This pin locks a whip to a mixer's shaft. Distances run outward from the shaft's axis.

The shaft is 34.93 mm in diameter, its end tapered to 23 mm, with an 8.3 mm cross hole to lock into. The taper must push the pin back. The hub guides it in an 8 mm bore out to 24 mm, where a 13 mm room begins. A bushing's end, bored 10 mm, stops the pull at 31.5 mm; its 7 mm stem hole runs from 42 to 45 mm. The spring, 7.6 mm inside and 9.2 mm outside, ends at 42 mm and is 16.5 mm long at rest. A knob, tapped M5 × 9.5 deep, seats at 45.5 mm. Travel is 6 mm, and the stem must be held against turning while the knob is tightened.

Loads: 250 N across the tip, a 100 N pull, and a 200 N side knock 11.5 mm up the knob. Wet, over food. 1,500 a year.

I turn it from 304 stainless bar in one chucking, so that nose and stem run true to each other.

The nose is 7.9 mm, and its tip rests 12 mm from the axis. That is just outside the shaft's 11.5 mm end, so the taper meets the 2 mm tip radius and lifts it. Locked, it reaches 5.5 mm into the shaft, 3.5 mm of that straight. Pulled 6 mm, it clears the shaft by 0.5 mm.

A shoulder of 12 mm, 1.5 mm thick, rests on the hub, carries the spring and meets the bushing's end at full pull. Behind it the stem is 6.9 mm. Two flats, 6 mm across and 5 mm long, come out of the bushing when the knob is pulled, and take a spanner. Even taken as 6 mm round, the stem sees about 113 MPa from the knock.

The M5 stud is 8 mm long. The 3.8 mm relief at its root can't take the knock alone, so the knob must stay clamped on the stem's end.

CAD program (FreeCAD, mm):

```python
"""Plunger. Nose, shoulder, stem and stud. The round tip rides up the shaft's taper, and the straight part behind it carries the whip.
When the knob is pulled out, a spanner holds the stem by its flats.
Z runs outward from the nose's tip, which rests 12 mm from the shaft's axis."""

import math

import FreeCAD as App
import Part
from FreeCAD import Vector

PAD_R = 40
SEAT_R = 24
GUIDE_D = 8
NOSE_R, NOSE_ROUND, PLAY = 12, 2, 0.1
SHOULDER_D, SHOULDER_H, STEM_D, STEM_FLATS, FLATS_L = 12, 1.5, 7, 6, 5
THREAD_D = 5
STUD_L = 8
THREAD_CHAMFER = 0.6
RELIEF_D, RELIEF_W = 3.8, 1.6
COLLAR_H = 5
KNOB_GAP = 0.5
SPRING_R = SEAT_R + SHOULDER_H
KNOB_R = PAD_R + COLLAR_H + KNOB_GAP

nose_r, stem_r, stud_r = (GUIDE_D - PLAY) / 2, (STEM_D - PLAY) / 2, THREAD_D / 2
seat, spring, knob = SEAT_R - NOSE_R, SPRING_R - NOSE_R, KNOB_R - NOSE_R

bend = NOSE_ROUND * (1 - math.sqrt(0.5))
tip = Part.Arc(
    Vector(nose_r - NOSE_ROUND, 0, 0),
    Vector(nose_r - bend, 0, bend),
    Vector(nose_r, 0, NOSE_ROUND),
).toShape()
outline = Part.makePolygon([
    Vector(nose_r, 0, NOSE_ROUND),
    Vector(nose_r, 0, seat),
    Vector(SHOULDER_D / 2, 0, seat),
    Vector(SHOULDER_D / 2, 0, spring),
    Vector(stem_r, 0, spring),
    Vector(stem_r, 0, knob),
    Vector(RELIEF_D / 2, 0, knob),
    Vector(RELIEF_D / 2, 0, knob + RELIEF_W),
    Vector(stud_r, 0, knob + RELIEF_W),
    Vector(stud_r, 0, knob + STUD_L - THREAD_CHAMFER),
    Vector(stud_r - THREAD_CHAMFER, 0, knob + STUD_L),
    Vector(0, 0, knob + STUD_L),
    Vector(0, 0, 0),
    Vector(nose_r - NOSE_ROUND, 0, 0),
])
profile = Part.Face(Part.Wire([tip] + outline.Edges))
plunger = profile.revolve(Vector(0, 0, 0), Vector(0, 0, 1), 360)

flats = [
    Part.makeBox(STEM_D, STEM_D, 2 * FLATS_L, Vector(x, -STEM_D / 2, knob - FLATS_L))
    for x in (-STEM_FLATS / 2 - STEM_D, STEM_FLATS / 2)
]

result = plunger.cut(flats)
Part.show(result)
```
